A spray lance comes apart for transport. We need the female half of its joint, which stays on the removable tip.

The fixed half has an M18 x 1.5 male end that stands 11.5 mm out from its shoulder, with an 8 mm bore. It must stop metal on metal at its tip, before the shoulder touches, so that a strong pull on the spanner cannot crush the seal. The seal is an O-ring of 9 x 1.5 mm, against that tip.

The removable tip's tube is 18 mm stainless steel, to be joined permanently. Water at 200 bar. The joint is opened daily with a common spanner, outdoors. 150 a year.

A spanner needs flats, so the part is turned from 22 mm hexagon brass bar. Brass cuts freely, does not rust and takes silver brazing. The nut is 24 mm long.

The thread's floor lies 11.2 mm deep. The male tip lands there with 0.3 mm still open at its shoulder. In that floor a recess of 12 x 1.15 mm holds the O-ring and squeezes it by 23 %, at up to 30 N m on the spanner.

The pressure pulls with 20 x 113 = 2.3 kN. Beside the thread's relief 148 mm² of brass is left, so the stress from the water is 15 MPa.

The spanner pulls harder. At 30 N m it draws the joint up with about 30 / (0.2 x 0.018) = 8.3 kN. That is 56 MPa beside the relief, and 95 MPa on the 88 mm² where the tip lands, between the recess and the tip's 16 mm chamfer. Brazing softens the brass to a yield point of about 125 MPa. A strong pull of 60 N m would double both stresses and press the floor in, so the part as drawn does not yet guard the seal against it. Before it is made, the floor must go down to 11.4 mm, and the recess with it; this depth and the length of the male end must each be held to 0.03 mm. The tip still lands first, but with only 0.1 mm open at the shoulder. If the floor gives by that much, the seal is squeezed by about 30 % and the shoulder lands too. Tip and shoulder then share the 16.7 kN on 88 + 105 = 193 mm², which makes 86 MPa.

At the back a socket of 18.1 mm, 10 deep, takes the tube for brazing. The O-ring goes in afterwards. An 8 mm way joins the two ends.

CAD program (CadQuery, mm):

```python
"""Union nut. Its mouth is at z = 12 and its back at z = 36; z counts from the back end of the fixed half."""

import math
import cadquery as cq

LANCE_D = 18
BRAZE = 10
UNION_JOINT = 12
UNION_L = 36
UNION_FLATS = 22

BRAZE_D = LANCE_D + 0.1
WAY_D = 8
SEAL_FLOOR = 11.2
SEAL_T = 1.15
UNION_SEAL_D = 12


def female_end(d, z, length):
    """A thread of pitch 1.5 with its relief, from the floor to the mouth at z."""
    relief = z - length + math.copysign(3.15, length)
    return [(d + 0.4, z - length), (d + 0.4, relief), (d, relief), (d, z)]


def seal_recess(d, bore, z, way):
    """An O-ring's recess, from the floor of a female end at z to the bore."""
    return [(d, z), (d, z + way * SEAL_T), (bore, z + way * SEAL_T)]


UNION_NUT = ([(UNION_FLATS - 0.6, UNION_JOINT), (UNION_FLATS + 2, UNION_JOINT + 1.3), (UNION_FLATS + 2, UNION_L - 1.3), (UNION_FLATS - 0.6, UNION_L)],
             [*female_end(18, UNION_JOINT, -SEAL_FLOOR)[::-1], *seal_recess(UNION_SEAL_D, WAY_D, UNION_JOINT + SEAL_FLOOR, 1), (WAY_D, UNION_L - BRAZE), (BRAZE_D, UNION_L - BRAZE), (BRAZE_D, UNION_L)])


def turned(profile):
    """Revolves (diameter, z) corners about z."""
    return (
        cq.Workplane("XZ")
        .polyline([(d / 2, z) for d, z in profile])
        .close()
        .revolve(360, (0, 0), (0, 1))
    )


def hexagon(flats, z, length):
    return (
        cq.Workplane("XY", origin=(0, 0, z))
        .polygon(6, flats / math.cos(math.pi / 6))
        .extrude(length)
    )


outside, inside = UNION_NUT
result = turned(outside + inside[::-1]).intersect(
    hexagon(UNION_FLATS, UNION_JOINT, UNION_L - UNION_JOINT)
)
```
